Between the wire and the steel at each end of a wound stator tooth sits this part. Radii are from the motor's axis, heights from the end of the steel. The tooth is 4 mm wide from radius 15.7 to 24.5, with a shoe inside, ending at a 30 mm bore, and a yoke outside with a 1.3 mm hole at 25.9. Teeth stand every 30°, and the housing's bore past the steel is at least 54 mm. Slot liners stand 2 mm proud along both flanks. The coil of 0.6 mm wire builds up 1.9 mm at the bore and 3.9 mm at the yoke. At the rear end only, two 0.8 mm pins, 8 mm long, with four wings swaged out to 0.88 mm across from 0.6 to 2.1 mm above their foot, are pressed in 25.4 mm out along the tooth, 1.7 mm either side of its centre line, and soldered; a circuit board rests at height 7.1. Windings reach about 120 °C. Twelve teeth with two ends each make 720,000 a year.

I mould one shape for both ends; the front ones simply leave their pin holes empty. Glass-filled, flame-retardant PBT stands the heat and the short soldering.

A saddle 2.8 mm high carries the wire over the tooth. Its top corners are rounded to 0.8 mm, which leaves 2 mm of straight side for the liner to lap. The coil's head then reaches 4.7 mm at the bore, so the cheek there is 4.8 mm high and keeps wire out of the rotor's way.

At the yoke the head reaches 6.7 mm. Two props stand behind it and carry the board at 7.1 mm. The ledge under them is 3.6 mm high, and the pin holes stop 1 mm above the steel to keep the pins insulated. A 1.2 mm peg locates the part until the coil holds it. The mould parts at the face that lies on the steel.

The model, in build123d:

```python
"""End insulator. Caps one end of a tooth along X; the liners lap its saddle, cheek and ledge."""

from math import cos, radians, tan
from build123d import *

STATOR_D = 55
STATOR_BORE = 30
TEETH = 12
TOOTH_W = 4
SLOT_INNER, SLOT_OUTER = 15.7, 24.5         # along a tooth, from the axis
HALF_PITCH = 180 / TEETH
PEG_R = 25.9
PEG_D = 1.2
PEG_L = 1.3
LINER_PROUD = 2
SADDLE_R = 0.8
SADDLE_T = LINER_PROUD + SADDLE_R
INSULATOR_D, INSULATOR_H, INSULATOR_GAP, LEDGE_H = 53.6, 7.1, 0.6, 3.6
PROP_T, PROP_W, PROP_Y = 1.1, 2, 4.3        # the two props behind a coil's head
CHEEK_W, CHEEK_H = 6, 4.8
PIN_SEAT_D = 0.82
PIN_FLOOR = 1
PIN_SPOTS = [(25.4, side * 1.7) for side in (-1, 1)]    # a coil's start and end, along and across its tooth
ON_FLOOR = (Align.CENTER, Align.CENTER, Align.MIN)
HANGING = (Align.CENTER, Align.CENTER, Align.MAX)


def drafted(sketch, height, angle):
    """A sketch drawn along Z by height (down, if negative); its walls lean in by angle (out, if negative)."""
    root = sketch.faces()[0].center().Z
    with BuildPart() as prism:
        extrude(sketch, height, dir=(0, 0, 1))
        draft(prism.faces().filter_by(Axis.Z, reverse=True), Plane((0, 0, root), z_dir=(0, 0, height)), angle)
    return prism.part


def beside_joint(x, inset):
    """The point at x along a tooth that lies inset from the middle of the slot on its +Y side."""
    return x, x * tan(radians(HALF_PITCH)) - inset / cos(radians(HALF_PITCH))


with BuildPart() as insulator:
    # The saddle carries the wire over the tooth's end
    with BuildSketch(Plane.YZ.offset(SLOT_INNER - 0.1)) as saddle:
        Rectangle(TOOTH_W, SADDLE_T, align=(Align.CENTER, Align.MIN))
        fillet(saddle.vertices().group_by(Axis.Y)[-1], SADDLE_R)
    extrude(amount=SLOT_OUTER - SLOT_INNER + 0.2)
    # The cheek keeps it out of the bore
    with BuildSketch(mode=Mode.PRIVATE) as cheek:
        Rectangle(SLOT_INNER, CHEEK_W, align=(Align.MIN, Align.CENTER))
        Circle(STATOR_BORE / 2, mode=Mode.SUBTRACT)
    add(drafted(cheek.sketch, CHEEK_H, 0.5))
    # The ledge on the yoke takes the pins; the props on it hold the coil's head and carry the connection board
    with BuildSketch(mode=Mode.PRIVATE) as ledge:
        with Locations((SLOT_OUTER, 0)):
            Rectangle(STATOR_D, 2 * beside_joint(SLOT_OUTER, INSULATOR_GAP)[1], align=(Align.MIN, Align.CENTER))
        Circle(INSULATOR_D / 2, mode=Mode.INTERSECT)
    add(drafted(ledge.sketch, LEDGE_H, 0.5))
    with BuildSketch(Plane.XY.offset(LEDGE_H)):
        with Locations(*[(SLOT_OUTER + PROP_T / 2 + 0.05, side * PROP_Y) for side in (1, -1)]):
            Rectangle(PROP_T, PROP_W)
    extrude(amount=INSULATOR_H - LEDGE_H, taper=0.7)
    with Locations(*[(x, y, PIN_FLOOR) for x, y in PIN_SPOTS]):
        Cylinder(PIN_SEAT_D / 2, LEDGE_H, align=ON_FLOOR, mode=Mode.SUBTRACT)
    with Locations((PEG_R, 0)):
        Cylinder(PEG_D / 2, PEG_L, align=HANGING)

result = insulator.part
```
